A wafer rack is lifted from its baths on a horizontal bar up to 25 mm across, and one of these stands on the 10 mm thick top edge of each end plate to catch it. With the middle of that edge as datum, M6 threads lie at y −26 and +5 mm, and their screws, 22 mm under the head, must reach 12.5 mm into the plate. The bar comes in from the −y side above liquid that stands 32 mm over the edge, and must stay dry; the rack's centre of mass lies within about 1 mm of y = 0. Each part carries 33 N at room temperature and 11 N straight from a bath of acid or alkali at 130 °C. Height is limited to 142 mm, and 200 are needed a year.

An open throat lets the bar enter sideways. The nose tip is 63 mm up, so a 25 mm bar passes under it 6 mm clear of the liquid. The nose then hangs 28 mm below the throat to keep the bar in. The throat is flat from y −2 to 16 mm, so the bar belongs at its nose end, near the centre of mass.

PTFE survives the baths but is weak, so the stem is 12 × 10 mm. At 33 N and a 44 mm lever it sees 6.1 MPa in bending plus 0.3 in tension. The 12 mm heel radius holds the peak to an estimated 8 MPa, against a yield near 12. Hot, the margin is slim and the hook opens visibly, which needs testing.

The outline is milled from 10 mm thick sheet, matching the plate edge. The foot is 9.5 mm high, leaving 12.5 mm of a 22 mm screw for the thread. Its 6.6 mm holes are drilled from below, clear of the nose.

The model, in build123d:

```python
"""Hook."""

from math import radians, tan
from build123d import *

THICK = 10  # plates and hooks
EDGE = 0.5  # chamfer round both broad faces
CLEAR_D = 6.6
HOOK_H, ARM_H = 105, 14
FOOT_H, TOE_Y, BACK_Y = 9.5, -45, 48
STEM_W = 12
NOSE_Y, NOSE_Z, NOSE_W, NOSE_ANGLE, NOSE_R = -36, 63, 7, 28, 3
FRONT_CLIP, BACK_CLIP, CLIP_H = 10, 15, 14
THROAT_R, STEM_R, HEEL_R = 20, 20, 12
HOOK_SCREW_Y = (-26, 5)


def hook_outline():
    stem_y, arm_z = BACK_Y - STEM_W, HOOK_H - ARM_H
    throat = (NOSE_Y + NOSE_W + (arm_z - NOSE_Z) * tan(radians(NOSE_ANGLE)), arm_z)
    rounds = {(NOSE_Y, NOSE_Z): NOSE_R, (NOSE_Y + NOSE_W, NOSE_Z): NOSE_R, throat: THROAT_R,
              (stem_y, arm_z): STEM_R, (stem_y, FOOT_H): HEEL_R}
    with BuildSketch() as outline:
        Polygon((TOE_Y, FOOT_H), (TOE_Y, 0), (BACK_Y, 0), (BACK_Y, HOOK_H - CLIP_H), (BACK_Y - BACK_CLIP, HOOK_H),
                (NOSE_Y + FRONT_CLIP, HOOK_H), (NOSE_Y, HOOK_H - CLIP_H), *rounds, align=None)
        for corner, radius in rounds.items():
            fillet(outline.vertices().sort_by_distance(corner)[0], radius)
    return outline.sketch


with BuildPart() as hook:
    with BuildSketch(Plane.YZ):
        add(hook_outline())
    extrude(amount=THICK / 2, both=True)
    chamfer(hook.faces().filter_by(Axis.X).edges(), EDGE)
    with Locations(*[(0, y, FOOT_H) for y in HOOK_SCREW_Y]):
        Hole(CLEAR_D / 2, FOOT_H)

result = hook.part
```
